- Joins one face of a satellite's lower cone to the upright belt above it. The belt must come off again, so its screws need threads here.
- Datum: the belt's lower edge, middle of the face, mm.
- Belt: 3 thick, inside face 302 from the axis. M3 screws 5 above the edge, at u 0, ±64, ±128.
- Cone face: 2 thick, outside 305 from the axis at the datum, leaning in 24.4° downward. Corner lines 286.6 apart at the edge, narrowing by 0.42 for each mm of slope.
- Solar panel on that face: M3 screws 23 down the slope, at u ±41, ±123.
- Room: deck cleats touch the belt from 13.5 above the edge. The face's side flanges start 37.6 down the slope.
- Side load: 36 kg at 3 g, 1.1 kN, shared by eight such joints.
- Four needed yearly.

The strip is an angle of 3 mm sheet, bent by 24.4° to lie flat on both neighbours. Three millimetres gives an M3 screw six turns of thread, which the 2 mm face can't.

The upright leg reaches 13 mm up behind the belt and so stops 0.5 mm under the cleats. The sloping leg goes 29 mm down, far enough for the panel's screws at 23 mm, and ends 8.6 mm before the side flanges.

At both ends it stays 6 mm inside the corner lines, clear of the next strip round.

Sixteen 2 mm rivets in a row 9 mm down the slope hold it to the face for good. Only the belt and the panel are ever unscrewed. A share of 1.1 kN is slight for five M3 screws.

Holes are drilled in a jig after bending, so the bend's error doesn't move them.

The part in build123d (millimetres):

```python
"""Lower wide strip, drawn upside down: +Z points down the cone, and the belt's leg lies below z = 0, the belt's lower edge.
The origin is on the satellite's axis; the face looks toward -Y."""

from math import atan2, cos, degrees, hypot, radians, sin, sqrt, tan
from build123d import *

BEND_R = 4
SHEET_T = 3
P_BELT = {"wide": 305, "narrow": 317}
P_END = {"upper": {"wide": 115, "narrow": 121}, "lower": {"wide": 177, "narrow": 181}}
P_RISE = {"upper": 231, "lower": 282}
FACE_T = 2
STRIP_TO = 29
STRIP_LEG = 13
SKIN_RIVET_D, RIVET_STEP, RIVET_EDGE = 2, 17, 9
BELT_SCREWS = {"wide": (-128, -64, 0, 64, 128), "narrow": (-94, -31, 31, 94)}
BELT_SCREW_EDGE = 5
P_PANEL_FROM = {"upper": 12, "lower": 16}
P_PANEL_SCREWS = {"strip": [(u, 7) for u in (-123, -41, 41, 123)], "face": [(s * u, v) for u, v in ((98, 98), (72, 189)) for s in (-1, 1)], "tab": [(u, 278) for u in (-44, 0, 44)]}


def wall(apothem, z, lean=0):
    """The outer surface of a face that looks toward -Y: x runs across it, y up it, z out of it."""
    return Plane((0, -apothem, z), x_dir=(1, 0, 0), z_dir=(0, -cos(radians(lean)), sin(radians(lean))))


def moved(points, du=0, dv=0):
    return [(u + du, v + dv) for u, v in points]


def spaced(first, last, step):
    """Evenly spaced values from first to last, about step apart."""
    count = round(abs(last - first) / step)
    return [first + (last - first) * i / count for i in range(count + 1)]


def trapezoid(half_0, v0, half_1, v1):
    return [(-half_0, v0), (half_0, v0), (half_1, v1), (-half_1, v1)]


def sheet(plane, outline, thickness, corner=0, mode=Mode.ADD):
    """Extrudes an outline from plane downward."""
    with BuildSketch(plane) as sketch:
        Polygon(*outline, align=None)
        if corner:
            fillet(sketch.vertices(), corner)
    extrude(sketch.sketch, amount=thickness, dir=-plane.z_dir, mode=mode)


def bend(plane, half, angle, thickness):
    """Adds the bend that starts on plane's x axis and turns the sheet down by angle; gives the plane of the leg beyond it."""
    with BuildSketch(Plane(plane.origin, x_dir=plane.x_dir, z_dir=plane.y_dir)) as section:
        Rectangle(2 * half, thickness, align=(Align.CENTER, Align.MIN))
    axis = Axis(plane.origin - plane.z_dir * (BEND_R + thickness), -plane.x_dir)
    revolve(section.sketch, axis, angle)
    return Plane(plane.location * Pos(0, 0, -BEND_R - thickness) * Rot(-angle, 0, 0) * Pos(0, 0, BEND_R + thickness))


def set_back(angle, thickness):
    """From a bend's outer corner to where its radius begins."""
    return (BEND_R + thickness) * tan(radians(angle / 2))


def holes(plane, points, d, depth):
    with BuildSketch(plane) as sketch:
        with Locations(*points):
            Circle(d / 2)
    extrude(sketch.sketch, amount=depth, dir=-plane.z_dir, mode=Mode.SUBTRACT)


OTHER = {"wide": "narrow", "narrow": "wide"}


def p_lean(cone, kind):
    return degrees(atan2(P_BELT[kind] - P_END[cone][kind], P_RISE[cone]))


def p_length(cone, kind):
    return hypot(P_BELT[kind] - P_END[cone][kind], P_RISE[cone])


def p_wall(cone, kind):
    return wall(P_BELT[kind], 0, p_lean(cone, kind))


def p_half(cone, kind, v):
    """Half the width of a face between its outer corners, v from the belt."""
    at_belt, at_end = (sqrt(2) * flats[OTHER[kind]] - flats[kind] for flats in (P_BELT, P_END[cone]))
    return at_belt + (at_end - at_belt) * v / p_length(cone, kind)


def belt_rivets(cone, kind):
    last = p_half(cone, kind, RIVET_EDGE) - 12
    return [(u, RIVET_EDGE) for u in spaced(-last, last, RIVET_STEP)]


def panel_screws(cone, row):
    return moved(P_PANEL_SCREWS[row], 0, P_PANEL_FROM[cone])


cone = "lower"
kind = "wide"

lean, plane = p_lean(cone, kind), p_wall(cone, kind).offset(-FACE_T)
corner = (SHEET_T - FACE_T * cos(radians(lean))) / sin(radians(lean))
start = corner + set_back(lean, SHEET_T)
top = plane.from_local_coords((0, corner, 0)).Z - set_back(lean, SHEET_T)
leg, half = wall(P_BELT[kind] - SHEET_T, 0), p_half(cone, kind, start) - 6
with BuildPart() as part:
    sheet(leg, trapezoid(half, -STRIP_LEG, half, top), SHEET_T)
    bend(wall(P_BELT[kind] - SHEET_T, top), half, lean, SHEET_T)
    sheet(plane, trapezoid(half, start, p_half(cone, kind, STRIP_TO) - 6, STRIP_TO), SHEET_T)
    holes(leg, [(u, -BELT_SCREW_EDGE) for u in BELT_SCREWS[kind]], 3, SHEET_T)
    holes(plane, belt_rivets(cone, kind), SKIN_RIVET_D + 0.1, SHEET_T)
    if kind == "wide":
        holes(plane, panel_screws(cone, "strip"), 3, SHEET_T)

result = part.part
```
